- Locates the bottom bearing of an upright shaft in an oil-filled case; 600 a year.
- Heights in mm from the case's downward-facing seat.
- Case: 48 bore up to +15.5, open above, with an O-ring at the seat; 73 recess below; four M4 threads on a 61 circle.
- Bearing: cup 40 outside, 11 wide, back at +15.25, pushed in from below. It thrusts upward with up to 1,300 N and sideways with 705 N. Its cage needs free space above the cup.
- A cover with a 40 mm spigot, 5 long, closes the bottom. Its flange meets this part at −4, and the same screws hold both.
- A 9 mm drain hole in the case meets the bore on two opposite sides, centred at +7.5. Oil must get from one side to the other, and the well under the bearing needs an outlet too.

Oil has to pass a part that fills its bore, so the spigot gets a gutter 6 mm wide and 2 mm deep. It links the two drain openings round the outside. Two 2.5 mm weep holes at +3 give the well under the bearing an outlet into it; oil below the drain's edge, also at +3, stays.

The cup's thrust lifts the holder against the case, so the screws don't carry it. The load runs down the sleeve to the flange. At the gutter the wall is 2 mm, and the stress is 1,300 / (π/4 · (44² − 40²)) = 5 MPa.

The 40 mm bore takes both the cup and the cover's spigot. It ends in a shoulder 2.75 mm thick with a 33 mm opening for the cage. The flange is 72 × 4 mm, with four clearance holes.

Turned C45 keeps spigot and bearing seat on one axis, cut in one chucking. The part is blackened.

CAD program (build123d, mm):

```python
"""Lower holder. The gutter leads the oil round it to the drain, and the weep holes drain the bearing's well down to z = 3."""

from build123d import *

EDGE = 1.5
CLEARANCE = {3: 3.4, 4: 4.5}  # ISO 273
BEARING_30203 = (17, 40, 13.25, 12, 11)  # ISO 355: bore, outside, width, cone, cup
CAGE_ROOM_D = 33
GROOVE_W = 2
GROOVE_DEPTH = 1.15
SLIP = 0.03
BREAK = 0.5
SUNK = 0.5
JOURNAL_D, SMALL_CUP_D, SMALL_W = BEARING_30203[:3]
LOWER_CONE_Z = 10.5
LOWER_D, LOWER_T, LOWER_SPIGOT_D, LOWER_SPIGOT = 72, 4, 48, 18
GUTTER_Z, GUTTER_W, GUTTER_DEPTH, WEEP_Z, WEEP_D = 4.5, 6, 2, 3, 2.5
LOWER_PCD = 61
LOWER_SCREWS = 4
LOWER_M = 4
LOWER_SEAT_Z = SUNK + 2 * LOWER_T


def section(*corners):
    """Half section of a round piece from (diameter, z) corners; a third number chamfers that corner."""
    with BuildSketch(Plane.XZ) as half:
        with BuildLine():
            Polyline([(d / 2, z) for d, z, *_ in corners], close=True)
        make_face()
        for d, z, *size in corners:
            if size:
                chamfer(half.vertices().sort_by_distance((d / 2, z, 0))[0], size[0])
    return half.sketch


def groove(d, z, width=GROOVE_W, depth=GROOVE_DEPTH):
    """Section of a groove in the diameter d, centred on z; as it stands, for an O-ring."""
    return section((d + 1, z - width / 2), (d + 1, z + width / 2), (d - 2 * depth, z + width / 2), (d - 2 * depth, z - width / 2))


LOWER_CUP = LOWER_CONE_Z + SMALL_W - LOWER_SEAT_Z
LOWER_OUTSIDE = [(LOWER_D, -LOWER_T, BREAK), (LOWER_D, 0), (LOWER_SPIGOT_D - SLIP, 0), (LOWER_SPIGOT_D - SLIP, LOWER_SPIGOT, EDGE)]
LOWER_INSIDE = [(CAGE_ROOM_D, LOWER_SPIGOT), (CAGE_ROOM_D, LOWER_CUP), (SMALL_CUP_D, LOWER_CUP), (SMALL_CUP_D, -LOWER_T, BREAK)]

with BuildPart() as holder:
    revolve(section(*LOWER_OUTSIDE, *LOWER_INSIDE), Axis.Z)
    revolve(groove(LOWER_SPIGOT_D, GUTTER_Z, GUTTER_W, GUTTER_DEPTH), Axis.Z, mode=Mode.SUBTRACT)
    with Locations(Plane.ZX * Pos(WEEP_Z, 0)):
        Hole(WEEP_D / 2)
    with PolarLocations(LOWER_PCD / 2, LOWER_SCREWS, 45):
        Hole(CLEARANCE[LOWER_M] / 2)

result = holder.part
```
